This piece closes the front of a small induction motor and carries the rotor's front bearing. Distances run from the joint face into the motor. The aluminium housing offers an 82 mm bore, with an 86.2 mm recess 2 mm deep at its mouth. In front, the gearhead's 83 mm bore must be centred over 4 mm and kept grease-tight; the gearhead's face clamps the joint.

The bearing, 15 × 35 × 11 mm, sits from 8 to 19 mm and is fitted from the motor side. A lip seal, 22 mm outside and 5 mm wide, sits from 0 to 5 mm on a 12 mm shaft. Inside a 70 mm circle, gearhead parts come within 2 mm of the joint face; windings of 49 to 73 mm diameter begin at 21 mm. The bearing load is about 100 N radial. The shop makes 6,000 a year.

One piece has to line up the housing, bearing, seal and gearhead, so I die-cast it in A380 and turn all those seats.

The rim is 82.07 mm, a 0.07 mm press in the housing. Both parts are aluminium, so the grip survives heat. An 86 mm flange, 2 mm thick, fills the recess, where the gearhead clamps it. The spigot is 82.96 mm, and its groove leaves 1.15 mm under the gearhead's bore; a 1.5 mm O-ring is squeezed there by nearly a quarter.

The bearing seat opens toward the motor and ends in a shoulder at 8 mm. Its hub is 41 mm across, which leaves 3 mm of wall, and ends 2 mm short of the windings. Since 100 N is a light load, the web is only 3 mm thick, with six low ribs on the motor side. It lies 2.5 mm behind the joint face, which gives the gearhead's parts more room.

CAD program (CadQuery, mm):

```python
"""Front shield."""

import math
import cadquery as cq

STOCK = 0.5  # on cast faces that are machined
CORE_DRAFT = 2
LEAD_IN = 0.5
PILOT_PLAY = 0.04
B6202 = (15, 35, 11)
ROTOR_SEAL = (12, 22, 5)
RING_GROOVE_W = 2.1
RING_GROOVE_DEPTH = 1.15
FRAME = 90
SPIGOT_D, SPIGOT_L = 83, 4
MOUTH_D, SHIELD_GRIP, SHIELD_FLANGE_D, SHIELD_FLANGE_T, SHIELD_END = 82, 0.07, 86, 2, 8
FRONT_BEARING = 8
SHIELD_WEB, SHIELD_HUB_D, SHIELD_NOSE_D, SHIELD_RIM_D, SHIELD_RIBS = (2.5, 5.5), 41, 29, 75, 6


def lean(length, angle):
    return length * math.tan(math.radians(angle))


def chamfered(outline):
    """A turned outline as (radius, place) points, with its chamfers cut."""
    corners = [cq.Vector(corner[0] / 2, corner[1]) for corner in outline]
    points = []
    for k, corner in enumerate(corners):
        if len(outline[k]) == 3:
            points += [corner + (corners[n % len(corners)] - corner).normalized() * outline[k][2] for n in (k - 1, k + 1)]
        else:
            points.append(corner)
    return [(point.x, point.y) for point in points]


def half_section(outline):
    """The sketch to revolve about the Z axis."""
    return cq.Workplane("XZ").polyline(chamfered(outline)).close()


def inside(outline):
    """The sketch between an outline and its axis: what a boring tool takes."""
    return half_section([(0, outline[0][1]), *outline, (0, outline[-1][1])])


def outside(outline):
    """The sketch of what a turning tool takes off round an outline."""
    return half_section([(2 * FRAME, outline[0][1]), *outline, (2 * FRAME, outline[-1][1])])


def seat(diameter, face, depth):
    """A bore that enters at a face, with its lead-in; depth is signed."""
    way = math.copysign(LEAD_IN, depth)
    return [(diameter + 2 * LEAD_IN, face), (diameter, face + way), (diameter, face + depth)]


def cored(diameter, face, depth, draft=CORE_DRAFT):
    """The tapered hole that a die leaves for such a bore."""
    start = face - math.copysign(STOCK, depth)
    return [(diameter - 2 * STOCK, start), (diameter - 2 * STOCK - 2 * lean(abs(depth), draft), start + depth)]


def ring_groove(diameter, start):
    bottom = diameter - 2 * RING_GROOVE_DEPTH
    return [(bottom, start), (bottom, start + RING_GROOVE_W)]


SHIELD_HUB_END = FRONT_BEARING + B6202[2]
SHIELD_BACK = [(SHIELD_RIM_D, SHIELD_END), (MOUTH_D + SHIELD_GRIP, SHIELD_END, LEAD_IN), (MOUTH_D + SHIELD_GRIP, SHIELD_FLANGE_T), (SHIELD_FLANGE_D, SHIELD_FLANGE_T)]
SHIELD_FRONT = [(SHIELD_RIM_D, -SPIGOT_L), (SPIGOT_D - PILOT_PLAY, -SPIGOT_L, LEAD_IN), (SPIGOT_D - PILOT_PLAY, 0), (SHIELD_FLANGE_D, 0), (SHIELD_FLANGE_D, SHIELD_FLANGE_T)]
SHIELD_BEARING = seat(B6202[1], SHIELD_HUB_END, -B6202[2])
SHIELD_SEAL = seat(ROTOR_SEAL[1], 0, ROTOR_SEAL[2])
SHIELD_GROOVE = ring_groove(SPIGOT_D, -0.6 - RING_GROOVE_W)


def shield_casting():
    """The front shield as it leaves the die: hub, web, rim and ribs."""
    front, back = SHIELD_WEB
    hub, rim, nose = SHIELD_HUB_END + STOCK, SHIELD_END + STOCK, -SPIGOT_L - STOCK
    body = half_section([
        *cored(ROTOR_SEAL[1], 0, ROTOR_SEAL[2]), (B6202[0] + 2, ROTOR_SEAL[2] - STOCK), (B6202[0] + 2.2, FRONT_BEARING - 1),
        (B6202[1] - 7.2, FRONT_BEARING - 1), (B6202[1] - 7, FRONT_BEARING + STOCK), *cored(B6202[1], SHIELD_HUB_END, -B6202[2])[::-1],
        (SHIELD_HUB_D, hub), (SHIELD_HUB_D + 2, back), (SHIELD_RIM_D + 1, back), (SHIELD_RIM_D + 2, rim),
        (MOUTH_D + 0.8, rim), (MOUTH_D + 1.2, SHIELD_FLANGE_T + STOCK), (SHIELD_FLANGE_D + 0.8, SHIELD_FLANGE_T + STOCK),
        (SHIELD_FLANGE_D + 1, -STOCK), (SPIGOT_D + 1.1, -STOCK), (SPIGOT_D + 0.8, nose), (SHIELD_RIM_D + 1.5, nose),
        (SHIELD_RIM_D, front), (SHIELD_NOSE_D + 1, front), (SHIELD_NOSE_D, -STOCK)]).revolve()
    rib_length = (SHIELD_RIM_D - SHIELD_HUB_D) / 2 + 3
    ribs = (
        cq.Workplane("XY")
        .workplane(offset=back - 1)
        .polarArray(SHIELD_HUB_D / 2 - 1 + rib_length / 2, 0, 360, SHIELD_RIBS)
        .rect(rib_length, 2.5)
        .extrude(SHIELD_END - back + 0.5, taper=CORE_DRAFT)
    )
    return body.union(ribs)


result = (
    shield_casting()
    .cut(cq.Workplane("XY").workplane(offset=SHIELD_HUB_END).circle(FRAME / 2).extrude(2 * STOCK))
    .cut(outside([(SHIELD_RIM_D, SHIELD_END + 1), *SHIELD_BACK]).revolve())
    .cut(outside([(SHIELD_RIM_D, -SPIGOT_L - 1), *SHIELD_FRONT]).revolve())
    .cut(outside(SHIELD_GROOVE).revolve())
    .cut(inside(SHIELD_BEARING).revolve())
    .cut(inside([(SHIELD_NOSE_D + 2, -1), (SHIELD_NOSE_D + 2, 0), *SHIELD_SEAL]).revolve())
)
```
